Between the skirt and the torso of a humanoid serving robot lies a gap of 22 mm. A ring in two halves closes it; this is the front half, of which 30 are needed each year.

Datum: the body's axis, at the level of the skirt's upper edge.

- The skirt's edge is an ellipse, about 238 mm wide and 196 deep. Follow it.
- The torso's underside is open inside its edge; nobody should see in past the ring.
- Support: a pad whose top is 2 mm below the datum, with a 4.5 mm hole 76 mm ahead of the axis and an M4 thread under it.
- The rear half meets this one in the plane across the axis. It has a 2.3 mm pilot hole 110 mm to each side, 6 mm up.
- The halves are joined after skirt and arms' frame are in place, with a straight driver from the front.
- It carries no load, but is wiped daily.

A driver has to reach two joints at the ring's flanks from the front, through a wall that curves across its path. That calls for deep wells inside a thin band, which printing in PA12 gives without a tool.

The band is 2.2 mm thick and 20.8 high, which leaves 0.6 mm to skirt and torso. An inward ledge at the top closes the view under the torso, except beside the joints. There the band is notched 3.5 mm deep above the rib, while the ledge behind is only 2.2 mm thick. Solid blocks 18 mm long would do for the screws, but from there to the notch's end, 32 mm ahead of each joint, they would leave a slit 1.3 mm high to see in by. So the blocks run 34 mm from the joint at full height, and close it. The rear half is notched alike; its designer is asked to run its blocks 34 mm from the joint too. In front, a 3 mm tab reaches in to the pad, and a round foot below it bridges the 2 mm step.

At each joint a solid block takes the screw. Its head seats 14 mm ahead of the joint, so a 22 mm screw reaches 8 mm into the rear half. The well in front of it is 6.4 mm wide, with a 1.8 mm wall where it runs on past the block, and breaks out through the band where this curves inward. Its mouth is cut square with the face of a shallow rib that marks the joint. Sanded and painted, the ring wipes clean.

The model, in build123d:

```python
"""Waist ring front. Each screw's well is walled in as far as the band, and its mouth is cut square with the rib's face."""

from build123d import *

COVER = 2.2  # printed covers
SEAM = 0.6
SKIRT_Z1 = 777
WAIST_SIZE = (119, 98)
WAIST_LUG, WAIST_NOTCH = (9, 54), (10, 3.5)  # rib at each joint of the waist ring: width and depth; the notch above it: width and height
TORSO_Z0 = 799
CLEAR = {3: 3.4, 4: 4.5, 5: 5.5, 6: 6.6, 8: 9, 10: 10.5}  # clearance holes by thread


def pairs(*points):
    """Each point and its twin on the other side of the robot."""
    return [(side * x, *rest) for x, *rest in points for side in (1, -1)]


WAIST_TAB_TOP = 765
WAIST_SCREW_Y = 76
SKIRT_BLOCK = (60, 10)
WAIST_BOSSES, WAIST_WELL, WAIST_WELL_WALL, WAIST_SEAT_Y = pairs((110, 783)), (6.4, 60), 1.8, -14  # the wells of the screws that join the ring's halves: diameter and length
UP, DOWN = (Align.CENTER, Align.CENTER, Align.MIN), (Align.CENTER, Align.CENTER, Align.MAX)


def holes(diameter, places, depth=None):
    with Locations(*places):
        Hole(diameter / 2, depth)


def facing(at, way):
    """The place of something whose z axis points that way."""
    return Plane(at, z_dir=way).location


def rods(diameter, length, places, way, mode=Mode.ADD):
    """Round bosses or bores that start at these places and run that way."""
    with Locations(*[facing(at, way) for at in places]):
        Cylinder(diameter / 2, length, align=UP, mode=mode)


def waist_half(bore):
    """Half of the ring between skirt and torso. The skirt's upper edge is z = 0; the foot stands on the pad below it."""
    a, b = WAIST_SIZE
    height, seat = TORSO_Z0 - SKIRT_Z1 - SEAM, WAIST_TAB_TOP + SKIRT_BLOCK[1] - SKIRT_Z1
    bosses = [(x, 0, z - SKIRT_Z1) for x, z in WAIST_BOSSES]
    with BuildPart() as half:
        with BuildSketch(Plane.XY.offset(SEAM)):
            Ellipse(a, b)
            Ellipse(a - COVER, b - COVER, mode=Mode.SUBTRACT)
        extrude(amount=height - SEAM)
        with BuildSketch(Plane.XY.offset(height)):  # ledge that closes the gap under the torso
            Ellipse(a - 1, b - 1)
            Ellipse(a - 13, b - 14, mode=Mode.SUBTRACT)
        extrude(amount=-COVER)
        with BuildSketch(Plane.XY.offset(SEAM)):  # bosses at the joint, and the tab on the skirt block
            with Locations(*[(x, 0) for x, y, z in bosses]):
                Rectangle(16, 36)
            with Locations((0, -b)):
                RectangleRounded(24, 2 * (b - WAIST_SCREW_Y + 8), 4)
            Ellipse(a - 1, b - 1, mode=Mode.INTERSECT)
        extrude(amount=3)
        with BuildSketch(Plane.XY.offset(SEAM)):  # at full height the bosses run 2 mm past the notch, and close the view under the ledge
            with Locations(*[(x, 0) for x, y, z in bosses]):
                Rectangle(16, WAIST_LUG[1] + 14)
            Ellipse(a - 1, b - 1, mode=Mode.INTERSECT)
        extrude(amount=height - SEAM)
        with BuildSketch(Plane.XY.offset(SEAM)):  # ribs at the joints
            with Locations(*pairs((a + 1 - WAIST_LUG[0] / 2, 0))):
                RectangleRounded(*WAIST_LUG, 4)
        extrude(amount=height - SEAM)
        with Locations(*pairs((a + 1 - WAIST_NOTCH[0] / 2, 0, height))):
            Box(WAIST_NOTCH[0], WAIST_LUG[1] + 10, WAIST_NOTCH[1], align=DOWN, mode=Mode.SUBTRACT)
        rods(14, 3, [(0, -WAIST_SCREW_Y, seat)], (0, 0, 1))
        holes(CLEAR[4], [(0, -WAIST_SCREW_Y, 0)], 10)
        split(bisect_by=Plane.XZ)
        rods(bore, 16, bosses, (0, -1, 0), Mode.SUBTRACT)
    return half.part


(a, b), (bore, length), (x, z) = WAIST_SIZE, WAIST_WELL, WAIST_BOSSES[0]
seats = pairs((x, WAIST_SEAT_Y, z - SKIRT_Z1))
with BuildPart() as front:
    rods(bore + 2 * WAIST_WELL_WALL, length, seats, (0, -1, 0))
    with BuildSketch():
        Ellipse(a - COVER / 2, b - COVER / 2)
    extrude(amount=TORSO_Z0 - SKIRT_Z1, mode=Mode.INTERSECT)
    add(waist_half(CLEAR[3]))
    rods(bore, length, seats, (0, -1, 0), Mode.SUBTRACT)
    with BuildSketch(Plane.XZ.offset(WAIST_LUG[1] / 2)), Locations(*pairs((x + bore / 2, z - SKIRT_Z1))):
        Rectangle(bore, bore)
    extrude(amount=length, mode=Mode.SUBTRACT)

result = front.part
```
